To stop a server cooler tipping while its first nut is tightened, a hook beside the stud must hold under a catch, and let go when a finger pushes its handle inboard with at most 10 N. Measured from the stud's axis on the nut's seat (x inboard, y toward the cooler's middle, z up), it turns in a 1.7 mm bearing along y from −2.1 to 5.3, at x −7.3 and z 4.8; the catch takes a hook up to 2 mm thick at x −7.3, z −5.5, pulls it down with 25 N at y −8.4, and is cleared by 2.5 mm of outboard movement. The swing is 18°, with a rib on a wall at y −6.55 that stands out 0.55 mm, 10 to 11 mm from the axle, to click over; an 8.4 mm nut and its driver stand on the stud's axis, fins begin at x 15.5 and also at y 8.4, and 40,000 are needed yearly.

A single bent wire can be hook, axle, handle and click spring at once. It is 1.5 mm spring-hard stainless 304, bent on a CNC machine with one radius of 2 mm throughout.

The foot lies straight below the axle, so the catch's pull has no lever to turn it. Its highest moment is at the bearing's end: 25 × (8.4 − 2.1) = 158 N mm, or 475 MPa in this wire, against a yield of about 1400. The foot is 10.3 mm below the axle and moves 10.3 × sin 18° = 3.2 mm outboard, enough to clear the catch.

The bail rises at 40° over a 20.5 mm arm and passes round the nut, with its side arms at y ±7.3. Pushed down to 22°, it stays 3 mm short of the fins at x 15.5. Those at y 8.4 are much nearer: the arm at y 7.3 passes them with 8.4 − 7.3 − 0.75 = 0.35 mm to spare. The front arm ends free beside the axle, so it can spring aside by 0.55 mm over the rib. The handle force is estimated at 5.5 N and has to be tested.

The part in FreeCAD (millimetres):

```python
"""Left wire."""

import FreeCAD as App
import Part
from FreeCAD import Vector
from math import cos, radians, sin, tan

SEAT_Z = 5.5
WIRE_D = 1.5
WIRE_BEND = 2
PIVOT_X, PIVOT_Z = -7.3, 4.8
ARM_ANGLE, ARM_L, KNEE_L, ARM_Y = 40, 20.5, 13.5, 7.3
HANDLE_END_Y, KINK_X, KINK_Y = -1.8, 5, -5.2
LEG_Y, BOW_Y, BOW_Z = -3.2, -6, 0.7
HEEL_Y, FOOT_TIP_Y = -4.5, -10.3  # the foot hooks under a catch of the LGA7529 bolster plate


def wire_corners(hand):
    """From the foot's tip up the leg, along the axle, round the bail and down its front arm, whose free end is the detent's spring."""
    c, s = cos(radians(ARM_ANGLE)), sin(radians(ARM_ANGLE))
    x, z = PIVOT_X + ARM_L * c, PIVOT_Z + ARM_L * s
    corners = [(PIVOT_X, FOOT_TIP_Y, -SEAT_Z), (PIVOT_X, HEEL_Y, -SEAT_Z), (PIVOT_X, BOW_Y, BOW_Z), (PIVOT_X, LEG_Y, PIVOT_Z),
               (PIVOT_X, ARM_Y, PIVOT_Z), (x, ARM_Y, z), (x, HANDLE_END_Y, z), (KINK_X, KINK_Y, z),
               (PIVOT_X + KNEE_L * c, -ARM_Y, PIVOT_Z + KNEE_L * s), (PIVOT_X, -ARM_Y, PIVOT_Z)]
    return [Vector(hand * x, y, z) for x, y, z in corners]


def rounded_path(corners, radius):
    """Straight runs through the corners, joined by tangent arcs."""
    edges = []
    start = corners[0]
    for before, corner, after in zip(corners, corners[1:], corners[2:]):
        u = (before - corner).normalize()
        v = (after - corner).normalize()
        half = u.getAngle(v) / 2
        setback = radius / tan(half)
        arc_start, arc_end = corner + u * setback, corner + v * setback
        arc_mid = corner + (u + v).normalize() * (radius / sin(half) - radius)
        edges.append(Part.LineSegment(start, arc_start).toShape())
        edges.append(Part.Arc(arc_start, arc_mid, arc_end).toShape())
        start = arc_end
    edges.append(Part.LineSegment(start, corners[-1]).toShape())
    return Part.Wire(edges)


hand = 1

corners = wire_corners(hand)
path = rounded_path(corners, WIRE_BEND)

profile = Part.Wire([Part.Circle(corners[0], Vector(0, 1, 0), WIRE_D / 2).toShape()])
result = path.makePipeShell([profile], True, False)
Part.show(result)
```
